- Supports and shields the left side of a quadcopter's video transmitter, which gives off up to 9 W.
- Datum: top of the lower deck, x forward from the aircraft's middle, y left.
- Transmitter: 33.5 mm square, 13 mm high, centred at x = -43. Two M2 × 8 screws come up through the 2 mm deck at (-55.75, 12.75) and (-30.25, 12.75), into threads 4.5 mm deep.
- An antenna plug is pressed on its top at (-47.5, 8.5) once the transmitter stands on the lower deck, before the upper deck goes on.
- A standoff, 4.5 mm in diameter, stands at (-22, 12). The upper deck is 20 mm up.
- Keep clear of a 6.2 mm boss at (-63.5, 8), a 5.5 mm nut at (-26.5, 21.5), a propeller tip at y = 21.4 and the speed controller's rear edge at x = -18.
- Air must reach the transmitter's side.
- 150 a year.

Screw length sets the floor. An 8 mm screw through a 2 mm deck and a 2 mm floor enters the transmitter by 4 mm, 0.5 short of the thread's end.

The guard slides over the unit from the side, with 0.15 mm play. Its outer wall is 1.3 mm thick and ends at y = 18.2, which passes the nut by 0.5 mm and the propeller by 3 mm. It is 17 mm high, so it also laps over the unit's top at both ends.

Between the ends, everything above 8 mm is cut away for 17.5 mm. That lets air to the unit's side and a finger to the antenna plug. At the front an eye drops over the standoff and takes sideways knocks. Its 1.2 mm wall passes the speed controller by 0.4 mm. The inner rear corner is rounded to pass the boss by 0.6 mm.

PA12 bears the transmitter's warmth, and powder printing forms the pocket under the overhangs without supports.

The part in CadQuery (millimetres):

```python
"""Left video guard."""

import cadquery as cq

LEAD_IN = 0.4
M2_CLEAR = 2.2
POST_X, POST_Y, POST_D = 22, 12, 4.5  # the four standoffs on the arm roots
VIDEO_PATTERN = 25.5
VIDEO_X = -43  # middle of the video unit
WALL = 1.2
VIDEO_SIZE = 33.5
VIDEO_H = 13
VIDEO_LIFT = 2
VIDEO_GUARD = [(-61.5, 10.4, 1.5), (-61.5, 18.2, 0.6), (-24.3, 18.2, 1), (-19.5, 13.4, 0), (-24.3, 8.6, 0), (-24.3, 7, 0), (-34.2, 7, 0), (-34.2, 10.4, 0)]
VIDEO_GUARD_H, VIDEO_WINDOW, VIDEO_SILL = 17, (-51.7, -34.2), 8
PRINT_PLAY = 0.15


def rounded(points, height):
    """A polygon of (x, y, corner radius), extruded from z = 0."""
    body = cq.Workplane("XY").polyline([p[:2] for p in points]).close().extrude(height)
    for x, y, radius in points:
        if radius:
            body = body.edges(cq.selectors.NearestToPointSelector((x, y, height / 2))).fillet(radius)
    return body


def post_bore(d, length):
    """For a standoff of that diameter, along z from 0, with a lead-in at both ends."""
    r = d / 2 + PRINT_PLAY
    return (
        cq.Workplane("XZ")
        .polyline([(0, 0), (r + LEAD_IN, 0), (r, LEAD_IN), (r, length - LEAD_IN), (r + LEAD_IN, length), (0, length)])
        .close()
        .revolve(360, (0, 0, 0), (0, 1, 0))
    )


def make_left_video_guard():
    """Slides over the video unit's side; its eye sits on the rear arm standoff."""
    eye = cq.Workplane("XY").center(-POST_X, POST_Y).circle(POST_D / 2 + PRINT_PLAY + WALL).extrude(VIDEO_GUARD_H)
    bevel = (
        cq.Workplane("XY")
        .box(2 * VIDEO_SIZE, 1, 1)
        .rotate((0, 0, 0), (1, 0, 0), 45)
        .translate((VIDEO_X, VIDEO_GUARD[1][1], VIDEO_GUARD_H))
    )
    video = (
        cq.Workplane("XY")
        .box(VIDEO_SIZE + 2 * PRINT_PLAY, VIDEO_SIZE + 2 * PRINT_PLAY, VIDEO_H + PRINT_PLAY, centered=(True, True, False))
        .translate((VIDEO_X, 0, VIDEO_LIFT))
    )
    window = (
        cq.Workplane("XY")
        .box(VIDEO_WINDOW[1] - VIDEO_WINDOW[0], VIDEO_SIZE, VIDEO_GUARD_H, centered=False)
        .translate((VIDEO_WINDOW[0], 0, VIDEO_SILL))
    )
    screws = (
        cq.Workplane("XY")
        .pushPoints([(VIDEO_X + a * VIDEO_PATTERN / 2, VIDEO_PATTERN / 2) for a in (1, -1)])
        .circle(M2_CLEAR / 2)
        .extrude(VIDEO_LIFT)
    )
    return (
        rounded(VIDEO_GUARD, VIDEO_GUARD_H)
        .union(eye)
        .cut(post_bore(POST_D, VIDEO_GUARD_H).translate((-POST_X, POST_Y, 0)))
        .cut(bevel)  # bevel along the top edge
        .cut(video)
        .cut(window)
        .cut(screws)
    )


result = make_left_video_guard()
```
